- A levelling rod's eye turns on a 20 mm pin that stands on a flat plate. The rod must keep its distance from that plate.
- The rod is 25 thick and should run 5 mm off the plate. Its bearing, 20 × 42 × 16, sits in the middle of that thickness.
- The bearing's inner ring is 27 mm across at its face. Round the gap the rod has a lip with a 36 mm bore, or at one eye in four a circlip that reaches in to about 33 mm; these turn.
- An M10 screw clamps inner ring and spacing piece against the plate with about 25 kN.
- 40 a year.

The inner ring starts 5 + (25 − 16)/2 = 9.5 mm from the plate, so that is the length. The ring must be clamped, while everything outside it turns.

An outside of 26 stays within the inner ring's 27 and leaves 5 mm to the rod's lip, or about 3 to the circlip. The bore is 20.2, a loose fit on the pin, since the pin centres the bearing by itself.

With its corners chamfered by 0.5, the end face has about 138 mm², and 25 kN presses on it with 180 MPa. C45 takes that as it comes.

It is turned from tube, as only the length matters.

The part in build123d (millimetres):

```python
"""Rod spacer."""

from build123d import *

LEAD = 0.5  # lead-in chamfer of seats, shaft ends and tapped holes
PIN_FILLET = 0.8
ROD_BEARING = (20, 42, 16)
ROD_T = 25
ROD_GAP = 5
ROD_NECK = 26
ROD_SPACER_L = ROD_GAP + (ROD_T - ROD_BEARING[2]) / 2


def section(outside, inside=(), lead=LEAD, fillets=()):
    """Half section of a round piece about z. Each step is (diameter, from z, to z); outer corners are chamfered, and fillets names inner ones (diameter, z)."""
    points = [(d / 2, z) for d, *ends in outside for z in ends]
    points += [(d / 2, z) for d, *ends in inside for z in ends][::-1] or [(0, points[-1][1]), (0, points[0][1])]
    corners = []
    for a, b, c in zip(points[-1:] + points, points, points[1:] + points[:1]):
        before, after = Vector(*a) - Vector(*b), Vector(*c) - Vector(*b)
        if lead and b[0] and after.cross(before).Z > 0 and min(before.length, after.length) > 2 * lead:
            corners += [Vector(*b) + way.normalized() * lead for way in (before, after)]
        else:
            corners.append(Vector(*b))
    with BuildSketch(Plane.XZ) as half:
        Polygon(*corners, align=None)
        for d, z in fillets:
            fillet(half.vertices().sort_by_distance((d / 2, z, 0))[0], PIN_FILLET)
    return half.sketch


end = ROD_SPACER_L / 2
with BuildPart() as spacer:
    revolve(section([(ROD_NECK, -end, end)], [(ROD_BEARING[0] + 0.2, -end, end)]), Axis.Z)

result = spacer.part
```
